- Carries a drone's rotor and the motor's magnet bell. Heights count from the lower face of the lower bearing.
- Two 6005 bearings (25 × 47 × 12 mm, inner ring 32 mm outside) start at 0 and 60 mm. A KM5 nut (M25 × 1.5, with locking insert), from 72 to 79 mm, clamps their inner rings and the 48 mm spacer between them.
- The bell's upper face is at -13 mm. Bell and rotor hub, together 9 mm thick, are centred on 20 mm. Six M6 rotor bolts and three M4 bell screws come from below, on a 44 mm circle.
- A slip ring of 22 mm bore sits from 80 to 94 mm. A 3 mm lead must reach it from the rotor's side, where it arrives 34 mm off the axis.
- An encoder magnet in an 18 mm holder, 6 mm long, ends at 96 mm.
- Thrust 500 N both ways, about 20 N m of tilting, 38 N m from bell to rotor, 6,000 rpm.
- Damp cooling air. 96 a year.

The bell drives the rotor straight through the flange, so the journal carries thrust and tilting but no torque. It can be hollow. With a 25 mm outside and an 18 mm bore it has 1,122 mm³, and 20 N m gives 18 MPa.

I turn it from 303 stainless, which cuts well and needs only passivation in damp air. The flange is 56 mm across and 9 mm thick, enough for the M6 and M4 threads. Below it a 20 mm pilot, 9 mm long, centres bell and hub. Above it a 30 mm shoulder meets the bearing's inner ring and stays clear of the outer one.

The journal is 24.99 mm and runs on for the nut's thread. It then steps down to 21.94 mm, so that the slip ring can be bonded on.

The bore is open at the top, where it takes the magnet's holder, and ends inside the flange. The lead enters by a 5 mm hole through the flange's rim, midway between two M6 threads, and leaves by another under the slip ring.

The model, in build123d:

```python
"""Motor shaft. The lower face of the lower bearing is at z = 432; the rotor's side is down."""

import math
from build123d import *

BEARING_Z = (432, 492)
JOURNAL = 24.99
BOND = 0.06
BELL_Z = 415
BELL_T = 4
SHAFT_FLANGE_R, SHAFT_FLANGE_T, SHOULDER_D, SHAFT_Z, SHAFT_BORE, SHAFT_BORE_Z = 28, 9, 30, (410, 528), 18, 421
SLIP_RING = (22, 36, 49)
SLIP_RING_Z = (512, 526)
LEAD_ANGLE = 90
LEAD_HOLE = 5
LEAD_Z = (423.5, 518)
PILOT_D, BOLT_R, BOLT_COUNT = 20, 22, 6  # rotor flange: 6 x M6 on a 44 mm circle, 20 mm spigot
PILLAR_ANGLES = (30, 150, 270)
DOWN = (Align.CENTER, Align.CENTER, Align.MAX)


def polar(r, angle):
    return r * math.cos(math.radians(angle)), r * math.sin(math.radians(angle))


def path(corners, shift=0.0):
    """Lines and arcs through the corners, moved to the left by shift."""
    points = [Vector(*c[:2]) for c in corners]
    ways = [(b - a).normalized() for a, b in zip(points, points[1:])]
    lefts = [Vector(-w.Y, w.X) for w in ways]
    edges, here = [], points[0] + lefts[0] * shift
    for k, corner in enumerate(corners[1:-1], 1):
        turn = math.atan2(ways[k - 1].cross(ways[k]).Z, ways[k - 1].dot(ways[k]))
        middle = (lefts[k - 1] + lefts[k]).normalized()
        apex = points[k] + middle * (shift / math.cos(turn / 2))
        radius = max(corner[2] - math.copysign(1, turn) * shift, 0) if len(corner) > 2 else 0
        reach = radius * math.tan(abs(turn) / 2)
        start, end = apex - ways[k - 1] * reach, apex + ways[k] * reach
        if (start - here).length > 1e-6:
            edges.append(Edge.make_line(here, start))
        if radius:
            crown = apex + middle * math.copysign(radius / math.cos(turn / 2) - radius, turn)
            edges.append(Edge.make_three_point_arc(start, crown, end))
        here = end
    return [*edges, Edge.make_line(here, points[-1] + lefts[-1] * shift)]


def region(corners, shift=0.0):
    """The face within a path."""
    edges = path(corners, shift)
    first, last = edges[0] @ 0, edges[-1] @ 1
    return Face(Wire(edges if (first - last).length < 1e-6 else [*edges, Edge.make_line(last, first)]))


def holes(points, d, depth=None, face=Plane.XY):
    """Holes from a face inward; without a depth they go through everything."""
    with Locations(face), Locations(*points):
        Cylinder(d / 2, depth or 4000, align=DOWN if depth else Align.CENTER, mode=Mode.SUBTRACT)


def radial(r, angle, z):
    """A face on a round wall, looking outward, with its y upward."""
    return Plane((*polar(r, angle), z), x_dir=(*polar(1, angle + 90), 0), z_dir=(*polar(1, angle), 0))


FLANGE_BOLTS = [polar(BOLT_R, 360 * k / BOLT_COUNT) for k in range(BOLT_COUNT)]
BELL_SCREWS = [polar(BOLT_R, a) for a in PILLAR_ANGLES]
SHAFT_FLANGE_Z = BELL_Z + BELL_T


def shaft_profile():
    """The pilot end and the bearing end, each from its tip to the flange's rim."""
    r, pilot, stub, (z0, z1), face = JOURNAL / 2, PILOT_D / 2 - 0.01, (SLIP_RING[0] - BOND) / 2, SHAFT_Z, SHAFT_FLANGE_Z + SHAFT_FLANGE_T
    short = [(pilot - 1, z0), (pilot, z0 + 1), (pilot, SHAFT_FLANGE_Z), (SHAFT_FLANGE_R, SHAFT_FLANGE_Z)]
    long = [(stub - 0.5, z1), (stub, z1 - 0.5), (stub, SLIP_RING_Z[0]), (r - 1, SLIP_RING_Z[0]), (r, SLIP_RING_Z[0] - 1), (r, BEARING_Z[0]),
            (SHOULDER_D / 2, BEARING_Z[0]), (SHOULDER_D / 2, face), (SHAFT_FLANGE_R, face)]
    return short, long


LEAD_HOLES = [(radial(r, LEAD_ANGLE, z), r - SHAFT_BORE / 2 + 2) for r, z in zip((SHAFT_FLANGE_R, SLIP_RING[0] / 2), LEAD_Z)]

with BuildPart() as shaft:
    short, long = shaft_profile()
    revolve(Plane.XZ * region([(0, SHAFT_Z[0]), *short, *long[::-1], (0, SHAFT_Z[1])]), Axis.Z)
    holes([(0, 0)], SHAFT_BORE, SHAFT_Z[1] - SHAFT_BORE_Z, Plane.XY.offset(SHAFT_Z[1]))
    holes(FLANGE_BOLTS, 6)
    holes(BELL_SCREWS, 4)
    for face, depth in LEAD_HOLES:
        holes([(0, 0)], LEAD_HOLE, depth, face)

result = shaft.part
```
